At each end of a submersible's dry hull a carrier holds electronics on six M4 posts (292 mm circle) round a 25 mm tie tube, and earths itself to them; 50 a year, one pattern for both ends if possible. With u across and v up from the tie, in mm, it takes a ring-shaped board on six M3 pillars (228 circle) and an M4 earth stud at (22, 30); one end adds a control board on M3 pillars at u −118 and −38, v ±10, the other a water probe 132 out at −60°, a gear motor (12 boss at u 58.1, three M3 on a 31 circle about u 65.1) and a potentiometer (10 bush, u −58.1). Two sockets, 24 and 30 long by 13 wide with M3 ears 38 apart, sit 62 out at −38° and −142°, wired before fitting, and a 6 mm dowel enters 40 out at −38°.

Everything here mounts on one plane, so I laser-cut a flat plate from 3 mm 5052. It stays bare, because it earths through its contact with the posts.

The plate is a 96 mm hub with six 20 mm arms out to the posts. The board's pillars stand on the same arms, and the space between them is left open for leads. Pads widen it only under the control board and the gear motor, and two webs carry the sockets.

The socket slots are open outward, so the leads of a wired socket slip in from the side before it is pushed home. They leave 0.3 mm on the socket's three enclosed sides. The dowel's hole is 6.3 mm and the tie's 25.2 mm, close enough to line up the plugs as the hull closes.

Both ends' holes are in the one pattern. A few stay empty at each end, which costs nothing in a laser-cut plate and saves a second part.

The part in FreeCAD (millimetres):

```python
"""Spider. Carries the boards, the sockets and the tilt drive on six posts of a shell, and centres the tie."""

from math import cos, radians, sin

import FreeCAD as App
import Part
from FreeCAD import Vector

POST_R = 146
POST_COUNT = 6
TIE_D = 25
MODULE = 1
WHEEL_TEETH = 96
PINION_TEETH = 20
CENTRES = MODULE * (WHEEL_TEETH + PINION_TEETH) / 2 + 0.1  # with room for the laser's scatter
TILT_OFF, TILT_RING = 7, 31  # the 37 mm gear motor's offset shaft and screw circle
SPIDER_T = 3
SPIDER_HUB_D = 96
SPIDER_ARM_W = 20
SPIDER_WEB = 88
STANDOFF_R = 114
CONTROL_AT = (-78, 3)
CONTROL_PITCH = (80, 20)
CONTROL_ARM_W = 30
PROBE_R, EARTH_HOLE = 132, (22, 30)  # the water alarm's screw and the earth stud
GUIDE_D = 6
GUIDE_R = 40
PLUG_R = 62
PLUG_W = 10
EAR_PITCH = 38
POWER_ANGLE, POWER_L, LOOM_ANGLE, LOOM_L = -38, 21, -142, 27  # 300 V and earth have a connector of their own
SHROUD_WALL = 1.5

Z = Vector(0, 0, 1)


def polar(radius, angle):
    return radius * cos(radians(angle)), radius * sin(radians(angle))


POSTS = [polar(POST_R, 360 / POST_COUNT * k) for k in range(POST_COUNT)]
CONNECTORS = {"Power": (POWER_ANGLE, POWER_L), "Loom": (LOOM_ANGLE, LOOM_L)}
EARS = [(-EAR_PITCH / 2, 0), (EAR_PITCH / 2, 0)]
EAR_HOLES = [tuple(App.Rotation(Z, angle).multVec(Vector(PLUG_R, along, 0)))[:2] for angle, _ in CONNECTORS.values() for along, _ in EARS]
GUIDE_AT = polar(GUIDE_R, POWER_ANGLE)


def rounded_plate(x, length, width, radius):
    """From x along the x axis, centred across it."""
    plate = Part.makeBox(length, width, SPIDER_T, Vector(x, -width / 2, 0))
    return plate.makeFillet(radius, [e for e in plate.Edges if e.BoundBox.ZLength > SPIDER_T / 2])


def notches(room):
    """For the two connectors; they are open outward, so that the leads slip in."""
    return [rounded_plate(PLUG_R - PLUG_W / 2 - room, 3 * PLUG_W, length + 2 * room, 1).rotated(Vector(), Z, angle)
            for angle, length in CONNECTORS.values()]


def arm(angle):
    """From the centre to a post, with a round end."""
    r = SPIDER_ARM_W / 2
    a, b, c, d = Vector(0, -r, 0), Vector(POST_R, -r, 0), Vector(POST_R, r, 0), Vector(0, r, 0)
    outline = Part.Wire([
        Part.LineSegment(a, b).toShape(),
        Part.Arc(b, Vector(POST_R + r, 0, 0), c).toShape(),
        Part.LineSegment(c, d).toShape(),
        Part.LineSegment(d, a).toShape(),
    ])
    return Part.Face(outline).extrude(Vector(0, 0, SPIDER_T)).rotated(Vector(), Z, angle)


STANDOFFS = [polar(STANDOFF_R, 360 / POST_COUNT * k) for k in range(POST_COUNT)]
CONTROL_POSTS = [(CONTROL_AT[0] + u * CONTROL_PITCH[0] / 2, v * CONTROL_PITCH[1] / 2) for u in (-1, 1) for v in (-1, 1)]
TILT_SCREWS = [(CENTRES + TILT_OFF + u, v) for u, v in (polar(TILT_RING / 2, a) for a in (0, 120, 240))]
PROBE_HOLE = polar(PROBE_R, -60)

hub = Part.makeCylinder(SPIDER_HUB_D / 2, SPIDER_T)
parts = [arm(360 / POST_COUNT * k) for k in range(POST_COUNT)]
control_l = CONTROL_PITCH[0] + 12
parts.append(rounded_plate(CONTROL_AT[0] - control_l / 2, control_l, CONTROL_ARM_W, 5))
parts.append(Part.makeCylinder(TILT_RING / 2 + 5, SPIDER_T, Vector(CENTRES + TILT_OFF, 0, 0)))
for start in (-60, -180):  # webs for the sockets
    corners = [Vector(), Vector(*polar(SPIDER_WEB, start), 0), Vector(*polar(SPIDER_WEB, start + 60), 0)]
    parts.append(Part.Face(Part.makePolygon(corners + corners[:1])).extrude(Vector(0, 0, SPIDER_T)))
spider = hub.multiFuse(parts).removeSplitter()

cuts = [Part.makeCylinder(TIE_D / 2 + 0.1, SPIDER_T)]
cuts += notches(SHROUD_WALL + 0.3)
for places, d in ((POSTS, 4.5), ([EARTH_HOLE], 4), ([*STANDOFFS, *CONTROL_POSTS, *EAR_HOLES, PROBE_HOLE], 3), (TILT_SCREWS, 3.4),
                  ([(CENTRES, 0)], 12.2), ([(-CENTRES, 0)], 10.2), ([GUIDE_AT], GUIDE_D + 0.3)):
    cuts += [Part.makeCylinder(d / 2, SPIDER_T, Vector(x, y, 0)) for x, y in places]

result = spider.cut(cuts)
Part.show(result)
```
